A rib that runs across a welding table, under its top plate, from one long wall to the other. Datum: the middle of the rib's top edge.

- The walls' inner faces are 968.24 mm apart. Each has an upright groove, 8.44 mm wide and 2 mm deep, to place the rib.
- The top plate rests on the rib's top edge.
- Two lengthwise ribs, 7.94 mm thick and 140 mm high, cross at 125 mm either side of the middle. They are fitted afterwards, from below, and are slotted from their top edge to half their height.
- Clamping nuts 44 mm across and 35 mm long sit behind the walls, 35 and 135 mm below the datum and 25 mm to the side of the rib's middle plane. Those of the middle row sit 85 mm below the datum and 25 mm to the other side.
- Load: 8.1 kN, spread along the rib.
- Mass under 7 kg; depth at most 185 mm.
- 240 a year.

Everything here is a flat outline, so it is one laser-cut piece of 7.94 mm S355 plate, 140 mm high. At 971.74 mm long it enters each groove by 1.75 mm.

The lengthwise ribs come from below, so the half-lap slots open downward, 70.25 mm deep and 8.44 mm wide. They leave 69.75 mm of height. The bending moment there is 911 N m, which gives 141 MPa even if the top plate helps with nothing.

The upper and lower nuts would touch the rib's face, so each end has two notches 40 mm deep. They reach 23 mm above and below the nuts' centres, and the lower one runs out through the bottom edge. A 54 mm tongue between them enters the groove.

The middle row's nuts sit beside the tongue. With the rib's middle plane 25 mm from their centres, its face is at 21.03 mm and they need 22 mm, so they don't fit, by 1 mm. The designers of the walls and of the lengthwise ribs are therefore asked to move their grooves and slots for this rib 2 mm away from that row. That puts the face at 23.03 mm, and the nuts clear it by 1 mm. The tongue is welded to the wall on its other side only. The notches still clear the upper and lower nuts, and the rib's own outline is the same in either place.

Without openings the rib would weigh 8 kg. Three windows, 70 mm high with 20 mm corner cuts, bring it to 5.7 kg.

The model, in build123d:

```python
"""Cross rib."""

from build123d import *

T8 = 7.94
T16 = 15.88
PLAY = 0.5  # of a rib in its slot or groove; it is clamped to one side for welding
TABLE_W = 1000
TABLE_H = 200
TOP_T = 15
GRID = 100
HOUSING = 2  # depth of the walls' grooves for the ribs
RIB_H = 140
LONG_RIBS_X = (-125, 125)
WINDOW_H, WINDOW_POST, WINDOW_CORNER = 70, 55, 20
RIB_CLIP = 10  # clears the seam of top and wall
RELIEF_W, RELIEF_DEEP = 46, 40  # room for nuts and clamping bolts behind the upper and lower wall holes
HOUSED = HOUSING - PLAY / 2  # how far the rib enters a wall
length = TABLE_W - 2 * (T16 - HOUSED)
crossings = LONG_RIBS_X
slot_y = -RIB_H

ends = (-length / 2 + RELIEF_DEEP, *crossings, length / 2 - RELIEF_DEEP)
with BuildPart() as rib:
    with BuildSketch():
        Rectangle(length, RIB_H, align=(Align.CENTER, Align.MAX))
        with Locations((-length / 2, 0), (length / 2, 0)):
            RegularPolygon(RIB_CLIP, 4, mode=Mode.SUBTRACT)
        with Locations(*[(side * length / 2, TOP_T - z) for side in (-1, 1) for z in (GRID / 2, TABLE_H - GRID / 2)]):
            RectangleRounded(2 * RELIEF_DEEP, RELIEF_W, RIB_CLIP, mode=Mode.SUBTRACT)
        with Locations(*[(x + PLAY / 2, slot_y) for x in crossings]):
            Rectangle(T8 + PLAY, RIB_H + PLAY, mode=Mode.SUBTRACT)
    extrude(amount=T8)
    for left, right in zip(ends, ends[1:]):
        with BuildSketch() as window:
            with Locations(((left + right) / 2, -RIB_H / 2)):
                Rectangle(right - left - 2 * WINDOW_POST, WINDOW_H)
            chamfer(window.vertices(), WINDOW_CORNER)
        extrude(amount=T8, mode=Mode.SUBTRACT)

result = rib.part
```
